- Foot of the post that carries a cart's touch screen. It stands on the outside of a roof sloping 27°.
- Above: a 35 mm round steel tube with a 2 mm wall, its axis leaning 27° from the plate's normal and meeting the plate's middle.
- Below: the 1.5 mm roof sheet, a packing of 2 mm, picked from 1 to 3 mm to suit each cart, and a 5 mm steel bridge. Four M5 screws come up through them on a 64 x 44 mm rectangle, the long side across the cart, and end 5.5 mm above the roof, or 4.5 to 6.5 mm over the packing's range.
- The screen's cable passes through the middle; the bridge's hole for it is 22 mm.
- Load: a 150 N push at the screen's top edge, 204 mm higher up, from any side.
- Visible, and wiped clean. One per cart, 120 a year.

Because the screws come from inside, no heads show on the roof and nobody can undo the post from outside. The plate therefore has to hold the threads itself. With the 2 mm packing, six millimetres of S235 takes the full 5.5 mm that the screws offer, and hides their tips. A 3 mm packing leaves 4.5 mm of thread, still plenty for the load below. With less than 1.5 mm of packing the tips would stand up to 0.5 mm proud of the plate, so a 1 mm washer must then go under each screw's head.

The push gives 150 x 0.204 = 31 N m. Over the shorter 44 mm spacing, two screws share it at about 350 N each, which is little for an M5.

Cut at 27°, the tube's end measures 35 x 39 mm. An 84 x 64 mm outline leaves 12 mm beyond it along the slope for the weld, and 10 mm from each screw to the edges. The centre hole is 22 mm, matching the bridge. The laser cuts the outline and centre hole; the M5 threads are made in a jig.

The part in OpenSCAD (millimetres):

```openscad
// Stalk plate.

$fn = 96;

STALK_PLATE = [84, 64];
STALK_SCREWS = [64, 44];
STALK_WAY = 22;
STALK_PLATE_T = 6;
eps = 0.01;

function corners(dx, dy, at = [0, 0]) =
    [for (i = [-1, 1], k = [-1, 1]) [at[0] + i * dx / 2, at[1] + k * dy / 2]];

module rounded_rectangle(size, r) {
    offset(r) square([size[0] - 2 * r, size[1] - 2 * r], center = true);
}

module drill(places, d, depth) {
    for (p = places)
        translate([p[0], p[1], -eps])
            cylinder(d = d, h = depth + 2 * eps);
}

difference() {
    linear_extrude(STALK_PLATE_T)
        rounded_rectangle(STALK_PLATE, 10);
    drill([[0, 0]], STALK_WAY, STALK_PLATE_T);
    drill(corners(STALK_SCREWS[0], STALK_SCREWS[1]), 5, STALK_PLATE_T);
}
```
